A foot controller is joined to its control box by a lead with a 3.5 mm plug. At the controller's back edge, something has to hold the socket for it.

- The socket has an M6 × 0.5 bush 5 mm long, a nut 2 mm thick and 8 mm across flats, and a body 8 mm across that reaches 13 mm inward with its tags.
- Its axis is horizontal, 8.5 mm above the base.
- The holder stands on the base under a deck 18 mm higher.
- Two 2.9 mm tapping screws come up through the base, 23 mm apart and 5 mm in from the holder's outer face, and enter by 6.5 mm.
- Wires are soldered to the tags, and leave inward.
- Players trip over the lead and pull plugs out at an angle.

One per controller, 50 a year.

The bush sets the wall: 5 mm less 2 mm of nut leaves 3 mm, so the panel is 2.4 mm thick and the nut gets its full thread. The hole is 6.3 mm.

A bare panel would snap at its foot when the lead is tugged. Two posts, 7 mm wide and 10 mm deep with the panel, stand behind it and take the screws in 2.4 mm pilots 7.6 mm deep. Between them 16 mm stay open at the back for the socket's body and its wires.

The holder is 30 mm wide and 17 mm high, 1 mm under the deck. It is printed in solid PETG, lying on its panel, so the layers run in the panel's plane and a sideways tug does not peel them apart there.

The part in FreeCAD (millimetres):

```python
"""Socket holder."""

import FreeCAD as App
import Part
from FreeCAD import Vector

PILOT = 2.4
BOX_WALL = 2.4
BACK_W = 30
BACK_H = 17
BACK_D = 10
BACK_POST = 7
BACK_BUSH = 6
BACK_SCREWS = [(side * (BACK_W - BACK_POST) / 2, -BACK_D / 2) for side in (-1, 1)]
Z = Vector(0, 0, 1)


def block(xs, ys, zs):
    """A box between two values on each axis."""
    size = [v[1] - v[0] for v in (xs, ys, zs)]
    return Part.makeBox(*size, Vector(xs[0], ys[0], zs[0]))


def boss(d, start, way, length):
    """A cylinder from a point along a direction."""
    return Part.makeCylinder(d / 2, length, Vector(*start), way)


def both(v):
    return -v, v


opening = Part.makeCylinder(
    BACK_BUSH / 2 + 0.15, BOX_WALL, Vector(0, 0, BACK_H / 2), Vector(0, -1, 0)
)

holder = block(both(BACK_W / 2), (-BACK_D, 0), (0, BACK_H))
holder = holder.cut(block(both(BACK_W / 2 - BACK_POST), (-BACK_D, -BOX_WALL), (0, BACK_H)))
holder = holder.cut(opening)
for x, y in BACK_SCREWS:
    holder = holder.cut(boss(PILOT, (x, y, 0), Z, 7.6))

result = holder.removeSplitter()
Part.show(result)
```
